- Rides on a slider and interrupts a slotted optical sensor near each end of travel.
- Datum: midway between two M2.5 threads, 5 mm apart along the travel, in the slider's side face. Heights are from the top of the body; the threads lie at +6.5.
- The sensors' slots are 5 mm wide, from 1.5 mm inside to 3.5 mm outside the plane of that face. They are open from -1 down to -10.
- With the slider on its first bumper, the beam stands 3 mm from the datum toward the second bumper. On the second bumper it stands at the datum.
- Each sensor must trip at least 5 mm before the bumper.
- Above +1 a cap leaves a gap 14 mm wide, centred on the datum, up to +10.5.
- 200 a year.

The slot straddles the plane of the slider's face, so a flat piece will do. At 1 mm thick it runs with 1.5 mm free on one side and 2.5 mm on the other.

The beam positions set the edges. Toward the first bumper the edge lies 5 mm from the datum, so the sensor trips 5 + 3 = 8 mm early. Toward the second it must lie 8 mm out to give the same 8 mm. The cap's gap ends 7 mm from the datum, so only the part below -1 reaches out that far. Above, the flag is 10 mm wide.

The tip ends at -8, 2 mm above the slot's floor. Laser-cut 304 needs no coating, and 1 mm corner radii take off the points.

The model, in build123d:

```python
"""X flag. Its origin lies on the slider's cheek, level with the top of the body."""

import math
from types import SimpleNamespace as Sizes
from build123d import *

EAST, WEST, NORTH, SOUTH, UP, DOWN = (1, 0, 0), (-1, 0, 0), (0, 1, 0), (0, -1, 0), (0, 0, 1), (0, 0, -1)
SIDES = (1, -1)
CUT = Mode.SUBTRACT
CLEAR = {2: 2.4, 2.5: 2.9, 3: 3.4, 4: 4.5, 5: 5.5, 6: 6.6, 8: 9}
RAIL_15 = Sizes(series="15, low", width=15, height=15, waist=11, top=24, gap=4.3, wide=34, long=61.4, steel=39.4, holes=(26, 26), bolt=4, deep=5, lips=(25, 4),
                screw=5, pitch=60, thread=8, kn=11.4, grams=140, per_mm=1.45)
RAIL_WIDE = Sizes(series="miniature wide 30, long, with dowel hole", width=30, height=9, waist=28, top=15, gap=3, wide=50, long=68.5, steel=53.8, holes=(35, 35), bolt=4, deep=4.5, lips=(30.5, 12.5),
                  screw=5, pitch=40, thread=6.5, kn=7.87, grams=167, per_mm=1.98)
RAIL_12 = Sizes(series="miniature 12, standard", width=12, height=8, waist=10, top=13, gap=3, wide=27, long=34.7, steel=21.7, holes=(15, 20), bolt=3, deep=3.5, lips=(14, 10),
                screw=4, pitch=25, thread=6, kn=2.84, grams=34, per_mm=0.65)
NUT_16 = Sizes(screw=16, d=28, long=47, out=10, flange=(48, 40, 58), holes=(15, 13.5), sunk=4.3, bolt_length=12, passage=19, style="flange to order", grams=241)
NUT_12 = Sizes(screw=12, d=24, long=38.5, out=10, flange=(40, 30, 40), holes=tuple(Vector(16, 0).rotate(Axis.Z, 30))[:2], sunk=0, bolt_length=16, passage=15,
               style="flanged nut 24 x 48.5, shrunk-on collar", grams=160)
NUT_NOSE = Sizes(screw=12, d=25.5, long=10, out=29, flange=None, nose=20, passage=14, style="nut 25.5 x 39 with nose M20x1, shrunk-on collar", grams=100)
BUMPER, SMALL_BUMPER = Sizes(piece="Bumper", d=30, bore=23), Sizes(piece="Small bumper", d=24, bore=18)
BUMPER_THICK, BUMPER_SUNK = 5, 1
X = Sizes(
    name="X", frame=Plane((0, 691, 0), x_dir=SOUTH, z_dir=UP).location, length=670, end=21, block=20, square=0,
    foot=55, top=39, shoulder=50, height=85, groove=12.5, strip=33, slider=346,
    end_screw=5, end_screw_length=25, end_holes=(46, (10, 41)), clamp_holes=20.6, port=4, port_length=6, port_z=57,
    foot_screw=6, foot_row=48, foot_holes=(33, 133, 290, 447, 547),
    side=(38, 55), side_length=77, table=20, pad=(18, 14), pad_pitch=67, pad_row=45, pad_screw=8, pad_pin=6,
    cap=106.5, crease=80, cap_width=57, nose=48, cap_holes=(33.5, 45),
    sensor_side=1, brackets=((160, -1), (592, 1)), flag_at=31, flag_blade=(-5, 8),
    axis=56, slot=29, wall=5, bays=((41.5, 46),), floor=4, chamber=(43.7, 52.5, 15, 36), pins=(21, 4.5), foot_pins=(83, 497), grease=(300, 56),  # inside of the body
    rail=RAIL_15, rails=(-21, 21), seat=9, rail_screw=12, carriages=(-52, 52), nut=NUT_16, bumper=BUMPER, lead=10, kn=10.8,  # guide and screw
    core=(-91, 84), core_width=24, sole_width=38, sole_thick=5.5, sole_screw=10, datum=(-72, 72, -4, 4), neck=24, bridge_at=0, bridge=33, lap=3, wing=14, ramp=24, bend=40,  # slider and strip under the cap
    motor_side=-1, motor=105, watts=400, torque=1.27, brake=False, motor_grams=1700, thrust=700, speed=500,  # servo
    centres=100, belt=15, case=(-31, 146, -53, 41), case_depth=43, case_inset=5)  # belt drive
Y = Sizes(
    name="Y", frame=Plane((35, 351, 170), x_dir=EAST, z_dir=SOUTH).location, length=464, end=16, block=16, square=35,
    foot=35, top=25, shoulder=27, height=63, groove=4.5, strip=19.5, slider=172,
    end_screw=4, end_screw_length=20, end_holes=(29, (8, 21.5)), clamp_holes=11, port=3, port_length=4, port_z=36,
    foot_screw=5, foot_row=29, foot_holes=(73, 173, 312, 412),
    side=(22, 34), side_length=47, table=17, pad=(14, 10), pad_pitch=38, pad_row=29, pad_screw=5, pad_pin=5,
    cap=80, crease=56, cap_width=36, nose=26, cap_holes=(19, 28),
    sensor_side=-1, brackets=((62, 1), (393, 1)), flag_at=0, flag_blade=(-5, 26),
    axis=35, slot=15.2, wall=4, bays=((22, 33), (25.5, 23)), floor=4.5, chamber=None, pins=(29, 14.75), foot_pins=(95, 270), grease=(215, 35),  # inside of the body
    rail=RAIL_WIDE, rails=(0,), seat=6.5, rail_screw=8, carriages=(-34.5, 34.5), nut=NUT_12, bumper=SMALL_BUMPER, lead=10, kn=6.3,  # guide and screw
    core=(-69, 67), core_width=18, sole_width=21.5, sole_thick=6, sole_screw=10, datum=None, neck=13.5, bridge_at=0, bridge=29, lap=3, wing=8, ramp=23, bend=40,  # slider and strip under the cap
    motor_side=1, motor=80, watts=200, torque=0.64, brake=False, motor_grams=1180, thrust=350, speed=500,  # ratings
    centres=75, belt=9, case=(-38, 107, -35, 35), case_depth=30, case_inset=3.5)  # belt
Z = Sizes(
    name="Z", frame=Plane((207, 254, 391), x_dir=DOWN, z_dir=SOUTH).location, length=329, end=13, block=14.5, square=30,
    foot=29, top=21, shoulder=27, height=54, groove=4.5, strip=15.5, slider=171,
    end_screw=4, end_screw_length=16, end_holes=(23.5, (7, 20)), clamp_holes=7, port=3, port_length=5, port_z=37,
    foot_screw=4, foot_row=25, foot_holes=(91, 171, 251),
    side=(17, 27.5), side_length=37.5, table=17, pad=(11.5, 7.5), pad_pitch=27.5, pad_row=23.75, pad_screw=4, pad_pin=4,
    cap=60, crease=38, cap_width=29.5, nose=24, cap_holes=(15, 22.5),
    sensor_side=1, brackets=((64.5, 1), (277, 1)), flag_at=1, flag_blade=(-6, 6),
    axis=30, slot=11, wall=5, bays=((19, 19),), floor=4.5, chamber=None, pins=(23.5, 13.5), foot_pins=(111, 231), grease=(150, 34),  # inside of the body
    rail=RAIL_12, rails=(0,), seat=6, rail_screw=8, carriages=(-24, 11.5), nut=NUT_NOSE, bumper=SMALL_BUMPER, lead=5, kn=7.9,  # guide and screw
    # Core and hump lie toward the motor, so that the cap runs down over the strip's clamp and the flag reaches the lower sensor
    core=(-52.5, 29), core_width=15, sole_width=15, sole_thick=17, sole_screw=20, datum=(-30, 23, -15, -13.5), neck=10, bridge_at=-19.5, bridge=18, lap=1.5, wing=7, ramp=27, bend=35,
    motor_side=-1, motor=113, watts=200, torque=0.64, brake=True, motor_grams=1600, thrust=720, speed=250,  # ratings
    centres=0)
DRIVE_FROM = 19
STRIP_OVER = 1
SENSOR = Sizes(out=17, fork=21, wide=13.6, thick=6.5, high=20, slot=5, slot_floor=11, ear=8, ear_thick=3, holes=3.5, plug=37, lead_z=4)
FLAG = Sizes(thick=1, top=9.5, screws=2.5, screw_z=6.5, step=1.5, neck=-1, tip=-8, corner=1, room=2)
PULLEY = Sizes(teeth=20, d=30.69, deep=2.16, mouth=3.25, bottom=3.05, round=1.48, flange=36, rim=1.5, hub=8, screw_hub=20, motor_hub=26)
COUPLING = Sizes(d=32, at=23.5, hub=12, jaws=11, bore=15, slit=1, screws=(8.5, 11))
for m in (X, Y, Z):
    m.room = m.top - m.wall
    m.sole = m.seat + m.rail.top
    m.crest, m.rise = m.bridge + m.lap, m.wing + STRIP_OVER
    m.hump = m.crest + m.rise / math.tan(math.radians(m.ramp))
    m.flag_half = -m.flag_blade[0]
    m.stops = (BUMPER_THICK - BUMPER_SUNK + m.nut.out - m.core[0], m.length - BUMPER_THICK + BUMPER_SUNK - m.core[1])
    count = int((m.length - 20) // m.rail.pitch) + 1
    m.rail_holes = [m.length / 2 + (k - (count - 1) / 2) * m.rail.pitch for k in range(count)]
    m.drive = Plane((-m.block, 0, m.axis), x_dir=(0, m.motor_side, 0), z_dir=WEST).location  # outer face of the bearing block, x toward the motor
    m.shaft_end = DRIVE_FROM + m.belt + 2 + 2 * PULLEY.rim + PULLEY.hub if m.centres else COUPLING.at + COUPLING.hub
HOLES = []  # the hole table of the piece last built


def outline(points):
    """A closed sketch; a point (u, v, r) is a rounded corner."""
    with BuildSketch() as sketch:
        Polygon(*[p[:2] for p in points], align=None)
        for r in sorted({p[2] for p in points if len(p) == 3}):
            fillet([sketch.vertices().sort_by_distance(p[:2])[0] for p in points if p[2:] == (r,)], r)
    return sketch.sketch


def along_x(sketch, x0, x1, mode=Mode.ADD):
    extrude(Plane.YZ.offset(x0) * sketch, amount=x1 - x0, dir=EAST, mode=mode)


def along_y(sketch, y0, y1, mode=Mode.ADD):
    extrude(Plane.XZ.offset(-y0) * sketch, amount=y1 - y0, dir=NORTH, mode=mode)


def bent(line, thick, radius):
    """The section of a sheet whose middle follows line."""
    points = [Vector(p) for p in line]
    normals = [(b - a).normalized().rotate(Axis.Z, 90) for a, b in zip(points, points[1:])]
    faces = []
    for side in SIDES:
        face = []
        for p, n0, n1 in zip(points, normals[:1] + normals, normals + normals[-1:]):
            q, turn = p + (n0 + n1) * (side * thick / 2 / (1 + n0.dot(n1))), side * n0.cross(n1).Z
            face.append((q.X, q.Y) if abs(turn) < 1e-6 else (q.X, q.Y, radius if turn > 0 else radius + thick))
        faces.append(face)
    return outline(faces[0] + faces[1][::-1])


def drilled(points, out, d, depth, through=False, mouth=0, kind="drill"):
    """Holes at points of a face that looks along out; mouth: diameter of their 90 degree countersink."""
    HOLES.extend(Sizes(kind=kind, at=Vector(p), out=Vector(out), d=d, depth=depth, through=through, mouth=mouth) for p in points)
    below = (Align.CENTER, Align.CENTER, Align.MAX)
    with Locations(*[Plane(p, z_dir=out) for p in points]):
        Cylinder(d / 2, depth, align=below, mode=CUT)
        if mouth:
            Cone(d / 2, mouth / 2, (mouth - d) / 2, align=below, mode=CUT)


def flag_line(m):
    near, far = FLAG.thick / 2, m.top + SENSOR.out - m.side[1]
    line = [(near, FLAG.top), (near, FLAG.step), (far, FLAG.step), (far, FLAG.tip)] if far > SENSOR.slot / 2 else [(near, FLAG.top), (near, FLAG.tip)]
    return [(m.sensor_side * y, z) for y, z in line]


m = X

half, end, r = m.flag_half, m.flag_blade[1], FLAG.corner
with BuildPart() as flag:
    along_x(bent(flag_line(m), FLAG.thick, FLAG.thick), -half, end)
    blade = [(-half, FLAG.tip, r), (end, FLAG.tip, r)] + [(end, FLAG.neck, r), (half, FLAG.neck)] * (end > half)
    along_y(outline([(-half, FLAG.top, r), *blade, (half, FLAG.top, r)]), -SENSOR.out, SENSOR.out, Mode.INTERSECT)
    drilled([(s * FLAG.screws, m.sensor_side * FLAG.thick, FLAG.screw_z) for s in SIDES], (0, m.sensor_side, 0), CLEAR[2.5], FLAG.thick, True)

result = flag.part
```
